A lobby robot's left forearm is closed by two shells, and this is the one that faces away from the body. Sizes are in mm from the shoulder axis, x down the arm, y forward, and z outward from the arm's middle plane, where the shells meet. The shared outline has its middle at y = 3, 14 and 25 and its half depth 39, 42 and 37, at x = 115, 165 and 205, and closes in a round tip at (249, 36). The upper arm ends at x = 113.9 at the middle plane, sloping back to 113.5 at the outer face, and a 3 mm seam must stay open there. A metal plate fills the middle up to z = 2.5. Screws, 2.9 mm, come through it at (142, 8) and (205, 25) and reach z = 14.5. No screw may show outside. A visitor's pull at the tip can put 170 N on one screw. Hands and wipes touch it; 300 a year.

Hidden screws need bosses inside a thin shell, which forming from sheet can't give, so this is an ABS moulding with a 2.4 mm wall. It has no undercut and draws straight off a two-plate mould; the end at the elbow slopes slightly for the same reason.

Two 6 mm bosses stand on the plate at z = 2.5 and widen by 1 degree toward the skin. Their holes begin at 3.4 mm to guide the screw, then narrow to 2.4 mm from z = 8, so the thread bites over 4.2 mm before the screw's tapered tip. At 170 N that is 170 / (π x 2.9 x 4.2) = 4.4 MPa of shear. The holes run on to z = 18.4, which leaves 3.6 mm under the outer face at the first and 2.6 mm at the second. That lessens sink marks, but the bosses' walls are 2.2 mm thick where they meet the skin, over the usual 60% of its 2.4 mm, so faint marks may show unless the mould's outer face is textured. The shell bulges 22 mm from the middle plane. Its end slopes from x = 116.9 at that plane to 117.3 at the outer face, so the seam is 3 mm wide at the middle plane and just under 4 mm outside. Both ends at the elbow slope, so a seam of 3 mm outside would shrink to 2.2 mm at the middle plane, 0.8 mm too narrow; this end therefore sits 0.8 mm further down the arm. The designer of the forearm's other shell is asked to move its end by the same 0.8 mm, or the two shells would meet with a step.

The model, in CadQuery:

```python
"""Left forearm outer. It is modelled toward +z and mirrored at the end, so the brief's outward z is -z in the result."""

import math
import cadquery as cq

DRAFT = 3  # of formed and moulded shells
ARM_WALL = 2.4
ARM = [(0, 0, 36, 21, 2.4), (60, 0, 37, 22, 2.4), (115, 3, 39, 22, 2.4), (165, 14, 42, 22, 2.4), (205, 25, 37, 21, 2.4)]
ARM_TOP, ARM_TIP = (-37, 0), (249, 36)
ELBOW, ELBOW_GAP = 115, 3
FORE_SHIFT = 0.8  # down the arm, so that the seam keeps its 3 mm at the middle plane, where the sloping ends come closest
ARM_SCREWS = [(142, 8), (205, 25)]
SPINE_T = 5


def sin(a):
    return math.sin(math.radians(a))


def cos(a):
    return math.cos(math.radians(a))


def tan(a):
    return math.tan(math.radians(a))


def even(rows, count):
    """Rows at even steps, on curves that pass through the given ones and never overshoot them."""
    steps = [math.hypot(b[0] - a[0], max(abs(b[1] - a[1]), abs(b[2] - a[2]))) for a, b in zip(rows, rows[1:])]
    rates = [[(v - u) / h for u, v in zip(a, b)] for a, b, h in zip(rows, rows[1:], steps)]
    slopes = [rates[0], *([2 * p * q / (p + q) if p * q > 0 else 0 for p, q in zip(a, b)] for a, b in zip(rates, rates[1:])), rates[-1]]
    out = []
    for i in range(count):
        s, k = i * sum(steps) / (count - 1), 0
        while k < len(steps) - 1 and s > steps[k]:
            s, k = s - steps[k], k + 1
        t, h = s / steps[k], steps[k]
        out.append([(1 + 2 * t) * (1 - t) ** 2 * a + t * (1 - t) ** 2 * h * p + t * t * (3 - 2 * t) * b + t * t * (t - 1) * h * q
                    for a, b, p, q in zip(rows[k], rows[k + 1], slopes[k], slopes[k + 1])])
    return out


def quarter(a, b, n, count, lean=0, foot=0):
    """Evenly spaced points from (a, 0) to (0, b) on an oval of fullness n (2 an ellipse, 6 nearly square).
    Its side leans in by the angle lean, and begins with a straight foot below y = 0."""
    fine = [(a + foot * tan(lean), -foot)] if foot else []
    for k in range(201):
        c, s = abs(cos(k * 0.45)), sin(k * 0.45)
        r = (c**n + s**n) ** (-1 / n)
        fine.append(((a - b * r * s * tan(lean)) * r * c, b * r * s))
    run = [0]
    for p, q in zip(fine, fine[1:]):
        run.append(run[-1] + math.dist(p, q))
    points = [fine[0]]
    for k in range(1, count):
        s = run[-1] * k / count
        i = sum(r <= s for r in run) - 1
        t = (s - run[i]) / (run[i + 1] - run[i])
        points.append(tuple(p + (q - p) * t for p, q in zip(fine[i], fine[i + 1])))
    return [*points, (0, b)]


def arch(a, b, n, count, past):
    """Half an oval with draft, 2a wide and b high above its parting, carried on to past below the parting."""
    q = quarter(a, b, n, count, DRAFT, past)
    return q + [(-x, y) for x, y in q[-2::-1]]


def half_loft(sections):
    wires = []
    for s in sections:
        curve = cq.Edge.makeSpline(s, parameters=list(range(len(s))))
        wires.append(cq.Wire.assembleEdges([curve, cq.Edge.makeLine(s[-1], s[0])]))
    return cq.Workplane(obj=cq.Solid.makeLoft(wires))


def arm_half(inset=0):
    """Half an arm along x, above its parting at z = 0 and a little below it, less inset all round."""
    def dome(row, tip, out):
        x, y, a, b, n = row
        reach = [(math.sqrt(1 - f * f), f) for f in (0.16, 0.3, 0.5, 0.7, 0.85, 0.95)]
        return [(x + (tip[0] - out * inset - x) * t, (a - inset) * f, (b - inset) * f, y + (tip[1] - y) * t, n) for t, f in reach]

    rows = dome(ARM[0], ARM_TOP, -1) + [(x, a - inset, b - inset, y, n) for x, y, a, b, n in ARM] + dome(ARM[-1], ARM_TIP, 1)[::-1]
    return half_loft([[cq.Vector(x, y + u, v) for u, v in arch(a, b, n, 7, 1)] for x, a, b, y, n in even(rows, 40)])


def boss(points, z0, z1, d, taper=1):
    """Round pillars that are d across at z0 and widen toward z1."""
    pillar = cq.Solid.makeCone(d / 2, d / 2 + (z1 - z0) * tan(taper), z1 - z0)
    return cq.Workplane("XY", origin=(0, 0, z0)).pushPoints(points).eachpoint(lambda loc: pillar.moved(loc))


seat = SPINE_T / 2
edge = ELBOW + ELBOW_GAP / 2 + FORE_SHIFT

above = cq.Workplane("XY").box(600, 200, 60, centered=(True, True, False))
beyond = (
    cq.Workplane("XZ")
    .polyline([(edge - 0.4, -1), (edge - 200, -1), (edge - 200, 40), (edge + 0.4, 40)])
    .close()
    .extrude(100, both=True)
)
room = arm_half(ARM_WALL).cut(boss(ARM_SCREWS, seat, 30, 6))

shape = (
    arm_half()
    .intersect(above)
    .cut(room)
    .cut(boss(ARM_SCREWS, seat - 1, 8, 3.4, -0.5))
    .cut(boss(ARM_SCREWS, 8, 18.4, 2.4, -0.5))
    .cut(beyond)
)

result = shape.mirror("XY")
```
